- Job: stop a hoist's drum from running back between strokes, and let a finger release it when there is no load.
- Datum: drum axis; x toward the rope, y up, z toward the user.
- Ratchet: 15 teeth, tip radius 48 mm, root 41 mm, from z = 17 to z = 30. The loaded flank rests at 310.6° and pushes clockwise with 4.65 kN. The flanks are cast with 1° of draft, the teeth thinner toward the user. A flange lies behind z = 17.
- Pivot: 13.96 mm shaft at (0, -77). The frame's cheek is at z = 36; a clip behind the pawl ends at z = 19.3.
- Spring: a 1.6 mm wire leg, parallel to the shaft, enters at (29.3, -44.5) and seats the pawl with 90 N mm. In lowering, the same spring pulls the pawl out at each tooth, once the handle's pawl has the load.
- Opening stop: a 9 mm stud at (23.5, -80.2), from z = 22.5 outward.
- The frame's edge is at x = -29 near y = -100; the finger works outside it.
- Mud and rain. 5,000 a year.

A strut from pivot to tooth keeps the pawl in compression. The tooth force passes about 9 mm from the pivot on the closing side, so load seats the nose and the spring need only be light.

- **Body:** 10 mm thick, from z = 19.5 to 29.5, clear of the flange. Contact pressure on the tooth is about 100 MPa with the nose flat on it.
- **Opening:** 11° to the stud. That lifts the nose about 3 mm clear of the tooth tips.
- **Hub:** a boss runs on to z = 35.5, so the cheek locates the pawl with 0.5 mm of clearance and the bore is 16 mm long against tilting. As drawn the nose does not lie flat on the drafted flank: the pawl would have to tilt 1°, and 0.19 mm of play over 16 mm allows 0.7°, so the nose's back edge takes most of the load. A wider bore is no cure: once tilted, it bears on the shaft only at its back edge, level with the nose's, and nothing presses the rest of the nose home. Grind the nose's loaded face to the flank's 1°, with 0.17 mm off at the back edge and none at the front; it then lies flat without tilting.
- **Trigger:** a tail reaches x = -50.6, about 22 mm outside the frame. Starting to lift it takes about 90 / 47 = 2 N.
- **Process:** pressed, sintered and hardened steel, with the nose to be ground to 1° afterwards. Outline, boss, 14.15 mm bore and 1.9 mm spring hole all run in the pressing direction.

The part in CadQuery (millimetres):

```python
"""Holding pawl."""

import math
import cadquery as cq

END_PLAY = 0.5  # to a face that is left as cast
FRAME_HALF = 43
CHEEK = 7
INSIDE = FRAME_HALF - CHEEK
HOLD_PIVOT, ANCHOR = (0, -77), (-31, -70)
TIP_R = 48
ROOT_R = 41
TOOTH_LEAN = 0.8
RATCHET_BACK = 17
RATCHET_FACE = 30
PAWL_BACK, PAWL_FACE = RATCHET_BACK + 2.5, RATCHET_FACE - 0.5  # no end play lets a pawl reach the flange
PAWL_PLAY = 0.15
HOLD_SHAFT_D = 14
HOLD_NOSE = 310.5
HOLD_HUB_R, HOLD_BOSS_R, HOLD_HUB_FACE = 11.5, 9.5, INSIDE - END_PLAY
HOLD_OUTLINE = [(19.5, -46, 4), (2, -64, 10), (-9, -79, 2), (-44, -83.5, 10), (-52, -101, 4), (-42.5, -104.5, 4), (-38, -93, 3), (7, -87, 10), (33.5, -58, 14)]
LOOP_D = 1.6
WIRE_PLAY = 0.3
WIRE_R = 3.6
LOOP_EYE_R = 4.4
LOOP_LEG, LOOP_LEG_L, LOOP_HEEL, LOOP_HEEL_R, LOOP_RAMP_L = 33, 19, 32, 14, 10  # the spring's wire, from its eye on the frame to its hole in the pawl
LOOP_CROWN_R = 7.5
LOOP_RISE, LOOP_CROWN, LOOP_SIDE, LOOP_TURN, LOOP_TURN_R, LOOP_BACK = 20, 360 + 47, 26, 140, 10, 18.5


def polar(r, angle, about=(0, 0)):
    return about[0] + r * math.cos(math.radians(angle)), about[1] + r * math.sin(math.radians(angle))


def rounded(corners):
    """A face with a radius at each corner."""
    points = [c[:2] for c in corners]
    outline = cq.Sketch().polygon(points + points[:1])
    for x, y, r in corners:
        if r:
            outline = outline.reset().vertices(cq.selectors.NearestToPointSelector((x, y, 0))).fillet(r)
    return outline.reset()


def wire_end(at, heading, moves):
    """End of bent wire, in plan. Moves: ("FEED", length), ("BEND", angle, radius), positive to the left."""
    for kind, size, *bend in moves:
        if kind == "FEED":
            at = polar(size, heading, at)
        else:
            side = math.copysign(90, size)
            centre = polar(bend[0], heading + side, at)
            heading += size
            at = polar(bend[0], heading - side, centre)
    return at


LOOP_END = wire_end(polar(LOOP_EYE_R, LOOP_LEG + 90, ANCHOR), LOOP_LEG,
                    [("FEED", LOOP_LEG_L), ("BEND", LOOP_HEEL, LOOP_HEEL_R), ("FEED", LOOP_RAMP_L),
                     ("FEED", LOOP_RISE), ("BEND", -LOOP_CROWN, LOOP_CROWN_R), ("FEED", LOOP_SIDE),
                     ("BEND", -LOOP_TURN, LOOP_TURN_R), ("FEED", LOOP_BACK + WIRE_R)])


def nose(angle):
    return [(*polar(TIP_R + 3, angle + 1.35 * TOOTH_LEAN), 2), (*polar(ROOT_R + 0.35, angle + 0.05), 1)]


result = (
    cq.Workplane("XY", origin=(0, 0, PAWL_BACK))
    .placeSketch(rounded(nose(HOLD_NOSE) + HOLD_OUTLINE))
    .extrude(PAWL_FACE - PAWL_BACK)
    .moveTo(*HOLD_PIVOT)
    .circle(HOLD_HUB_R)
    .extrude(PAWL_FACE - PAWL_BACK)
    .moveTo(*HOLD_PIVOT)
    .circle(HOLD_BOSS_R)
    .extrude(HOLD_HUB_FACE - PAWL_BACK)
    .moveTo(*HOLD_PIVOT)
    .circle((HOLD_SHAFT_D + PAWL_PLAY) / 2)
    .cutThruAll()
    .moveTo(*LOOP_END)
    .circle((LOOP_D + WIRE_PLAY) / 2)
    .cutThruAll()
)
```
